In a 24 V instrument's cable plug, this part carries four terminals and guides them onto four blades. Depths run inward from the plug's mouth, where a gasket presses on it.

- Hood: pocket 24.4 mm square, corner radius 6 mm, 2.4 mm deep; then 22.8 mm square. Each side has a snap groove, 4.4 mm wide, 24.9 mm across the pair, at 0.75 to 2 mm.
- It snaps in by hand at any quarter turn; a screwdriver removes it.
- Blades: 0.8 mm thick, 9 mm off axis, 90° apart; three 4.8 mm wide, one 6.3 mm.
- Terminals: 5.4 mm off axis, in line with the blades; 5 mm heads, knurled 3 mm shanks, melted in 6.1 mm deep. Under each head, at 15.5 mm, lies a contact strip, 5 × 0.4 mm, which then drops outside the blade.
- A central M3 screw pulls the hood's inner face, at 26.2 mm, toward the gasket with 670 N.
- -10 to 65 °C; 20,000 a year.

Terminals that are melted in call for a thermoplastic, and the screw's 670 N for a stiff one. I mould the core in glass-filled nylon.

Its face is a plate, 24.2 mm square and 2.4 mm thick, which fills the pocket and backs the gasket. Two beads snap 0.25 mm behind the pocket's walls. A notch in one corner, undercut behind a 1.2 mm lip, gives the screwdriver a hold. One edge is set back 0.6 mm, so that the gate's stub stays off the hood.

The blade slots are 1.2 mm wide and open to 2.4 mm at the face, to catch the blades.

Four arms rise to the contacts. Fences 1 mm high keep each strip from turning. The terminal holes narrow with depth, so the knurls bite, and the plate closes them at the front.

A hollow pillar takes the screw's force from the hood: at most 670 / 13 = 52 MPa at its top. Its 5.4 mm diameter leaves 0.2 mm to each terminal head.

The part in build123d (millimetres):

```python
"""Socket core."""

from build123d import *

DRAFT = 0.6
ON_BASE = (Align.CENTER, Align.CENTER, Align.MIN)
BLADE_R = 9
BLADE_T = 0.8
BLADE_W = 4.8
EARTH_W = 6.3
POLES = [(0, BLADE_W), (180, BLADE_W), (90, BLADE_W), (270, EARTH_W)]  # 1, 2, 3, earth
HOOD_WALL = 1.8
SCREW_SEAT_Z = 28
CORE_W, CORE_T, BARB_W, BARB = 24.2, 2.4, 4, 0.35
CORE_R = 6
CORE_GATE_Y = CORE_W / 2 - 0.6  # one edge is set back between its corners, to keep the gate's stub off the hood
ARM_R, ARM_W, FENCE_H, PILLAR_D = 8.4, 7.6, 1, 5.4
PRY_R, PRY_W, PRY_LIP, FUNNEL = 12.4, 3.6, 1.2, 0.6  # screwdriver notch, and the lead-in for the blades
STRIP_T = 0.4
STRIP_W = 5
PLATE_Z = 15.5
TERMINAL_R = 5.4
SHANK_D = 3
SHANK_L = 6.5
SHANK_TIGHT = 0.01
KNURL_L = 3


def pole_slots(across):
    with BuildSketch() as slots:
        for angle, width in POLES:
            with PolarLocations(BLADE_R, 1, start_angle=angle):
                RectangleRounded(across, width + 0.5, across / 4)
    return slots.sketch


def barbs(width):
    """The two beads by which the core snaps into the hood; their steep sides let go under a screwdriver."""
    with BuildPart() as beads:
        with BuildSketch(Plane.XZ):
            Polygon((CORE_W / 2, 1 - BARB), (CORE_W / 2 + BARB, 1), (CORE_W / 2 + BARB, 1.4), (CORE_W / 2, 2.2), align=None)
            mirror(about=Plane.YZ)
        extrude(amount=width / 2, both=True)
    return beads.part


top = SCREW_SEAT_Z - HOOD_WALL
with BuildPart() as core:
    with BuildSketch():
        RectangleRounded(CORE_W, CORE_W, CORE_R)
    extrude(amount=CORE_T)
    # a screwdriver goes through the notch and under its lip, to lever the core out
    for radius, z in ((PRY_R, 0), (PRY_R - 2, PRY_LIP)):
        with Locations(Rot(Z=45) * Pos(radius, 0, z)):
            Box(CORE_R, PRY_W, CORE_T, align=(Align.MIN, Align.CENTER, Align.MIN), mode=Mode.SUBTRACT)
    add(barbs(BARB_W))
    with Locations((0, CORE_GATE_Y)):
        Box(CORE_W, CORE_R, CORE_T, align=(Align.CENTER, Align.MIN, Align.MIN), mode=Mode.SUBTRACT)
    # four arms, each with a fenced seat for a contact and a hole for its terminal
    with BuildSketch(Plane.XY.offset(CORE_T)):
        Rectangle(2 * ARM_R, ARM_W)
        Rectangle(ARM_W, 2 * ARM_R)
    extrude(amount=PLATE_Z + FENCE_H - CORE_T, taper=DRAFT)
    with BuildSketch(Plane.XY.offset(PLATE_Z)):
        with PolarLocations(ARM_R, 4):
            SlotCenterToCenter(2 * (ARM_R - TERMINAL_R), STRIP_W + 0.3)
    extrude(amount=FENCE_H, mode=Mode.SUBTRACT)
    for depth, draft in ((SHANK_L - KNURL_L - STRIP_T, 0), (PLATE_Z - CORE_T, DRAFT)):
        with BuildSketch(Plane.XY.offset(PLATE_Z)):
            with PolarLocations(TERMINAL_R, 4):
                Circle((SHANK_D - SHANK_TIGHT) / 2)
        extrude(amount=-depth, taper=draft, mode=Mode.SUBTRACT)
    # the pillar carries the central screw's pull from the hood to the gasket
    with BuildSketch(Plane.XY.offset(PLATE_Z)):
        Circle(PILLAR_D / 2)
    extrude(amount=top - PLATE_Z, taper=DRAFT)
    Cone(1.85, 1.6, top, align=ON_BASE, mode=Mode.SUBTRACT)
    extrude(pole_slots(BLADE_T + 0.4), amount=CORE_T, mode=Mode.SUBTRACT)
    for angle, width in POLES:
        with BuildSketch(Plane(Rot(Z=angle) * Pos(BLADE_R) * Rot(X=90))):
            Trapezoid(BLADE_T + 0.4 + 2 * FUNNEL, CORE_T * 2 / 3, 60, align=(Align.CENTER, Align.MIN))
        extrude(amount=width / 2 + 0.25, both=True, mode=Mode.SUBTRACT)

result = core.part
```
